An electric actuator raises and lowers a horizontal aluminium spray bar. This bracket joins the actuator's rod to the bar.

- Datum: the bar's top face, on the line of nozzles, 15 mm in front of the actuator's upright axis.
- The rod's eye is 19 mm wide and centred on the axis. Its pin is 40 mm above the bar and 15 mm behind the nozzle line.
- The pin is a shoulder screw, 10 mm in diameter, with an M8 thread. It seats 10 mm beside the axis.
- The bar's top is flat from 60 mm in front of the nozzle line to 18 mm behind it. It has two tapped M6 holes, 42 mm beside the axis, at 50 and 28 mm in front of the line.
- The actuator pulls or pushes with up to 750 N.
- Herbicide drips on it daily.
- 750 a year.

Herbicide rules out painted steel, whose coating would wear at the pin, so I use 304 stainless. An angle does the job: one laser-cut flat, 6.35 mm thick, with a single bend of 12 mm inside radius.

The upright web's face lies 10 mm beside the axis, where the pin's shoulder seats. That leaves 0.5 mm beside the rod's eye. The web is tapped M8 and rises 14 mm above the pin.

The foot reaches 58 mm out, beyond the two screws. Their line is 42 mm from the pull, so 750 N bends the foot with 31.5 N m. If all 89 mm of its width share that, less the two 6.6 mm holes, it sees about 62 MPa. The front half alone, where the screws sit, would see about 150 MPa, still below the steel's yield.

The foot starts at the front edge of the bar's flat and runs back past the pin, so the web stands on its full width and the pull does not twist a narrow tab.

CAD program (build123d, mm):

```python
"""Lift bracket. The origin is on the bar's top, over its nozzle line."""

import math
from build123d import *

PLATE_6 = 6.35
CLEAR = {3: 3.4, 4: 4.5, 5: 5.5, 6: 6.6, 8: 9, 10: 11, 12: 13.5, 14: 15.5, 16: 17}  # clearance holes by thread
NOZZLE_Y = 1340
NOZZLE_Z = 250
VALVE_L, TIP_L = 58, 27
BAR_Z = NOZZLE_Z + VALVE_L + TIP_L
BAR_H = 42
BAR_FLANGE = 60
LIFT_Y = 1355
LIFT_ROD_Z = BAR_Z + BAR_H + 40
LIFT_SCREWS = ((42, -50), (42, -28))
Y = Vector(0, 1, 0)
Z = Vector(0, 0, 1)
SUB = Mode.SUBTRACT


def wrap(*corners):
    """A face whose outline runs anticlockwise through points (u, v) and round circles (u, v, radius); a negative radius is a hollow."""
    rings = [(Vector(c[0], c[1]), c[2] if len(c) > 2 else 0) for c in corners]
    lines = []
    for (a, ra), (b, rb) in zip(rings, rings[1:] + rings[:1]):
        turn = math.atan2((b - a).Y, (b - a).X) - math.acos((ra - rb) / (b - a).length)
        out = Vector(math.cos(turn), math.sin(turn))
        lines.append((a + out * ra, b + out * rb))
    edges = []
    for (a, b), (c, _) in zip(lines, lines[1:] + lines[:1]):
        edges.append(Edge.make_line(a, b))
        if (c - b).length > 1e-6:
            edges.append(Edge.make_tangent_arc(b, b - a, c))
    return Face(Wire(edges))


def strip(t, radius, *points):
    """The section of a bent sheet whose middle runs through the points."""
    points = [Vector(p) for p in points]
    lefts = [Z.cross((b - a).normalized()) for a, b in zip(points, points[1:])]
    right, left = [tuple(points[0] - lefts[0] * t / 2)[:2]], [tuple(points[0] + lefts[0] * t / 2)[:2]]
    for corner, a, b in zip(points[1:], lefts, lefts[1:]):
        reach = math.copysign(radius + t / 2, a.cross(b).Z)
        centre = corner + (a + b) * (reach / (1 + a.dot(b)))
        right.append((centre.X, centre.Y, reach + t / 2))
        left.append((centre.X, centre.Y, t / 2 - reach))
    right.append(tuple(points[-1] - lefts[-1] * t / 2)[:2])
    left.append(tuple(points[-1] + lefts[-1] * t / 2)[:2])
    return wrap(*right, *reversed(left))


def holes(d, way, depth, points):
    """Holes from each point along way. A hole at a thread's major diameter is tapped."""
    add([Solid.make_cylinder(d / 2, depth + 1, Plane(Vector(p) - way, z_dir=way)) for p in points], mode=SUB)


def through(d, plane, points, reach=30):
    """Holes through a plate that lies about the plane, at its (u, v) points."""
    holes(d, plane.z_dir, 2 * reach, [plane.from_local_coords((*p, -reach)) for p in points])


LIFT_FACE = 10  # the web's face lies this far beside the actuator's axis

web, pin = LIFT_FACE + PLATE_6 / 2, (LIFT_Y - NOZZLE_Y, LIFT_ROD_Z - BAR_Z - BAR_H)
with BuildPart() as bracket:
    extrude(Plane.XZ.offset(BAR_FLANGE) * strip(PLATE_6, 12, (web, pin[1] + 14), (web, PLATE_6 / 2), (58, PLATE_6 / 2)), BAR_FLANGE + pin[0] + 14, dir=Y)
    through(8, Plane.YZ, [pin])
    through(CLEAR[6], Plane.XY, LIFT_SCREWS, 10)

result = bracket.part
```
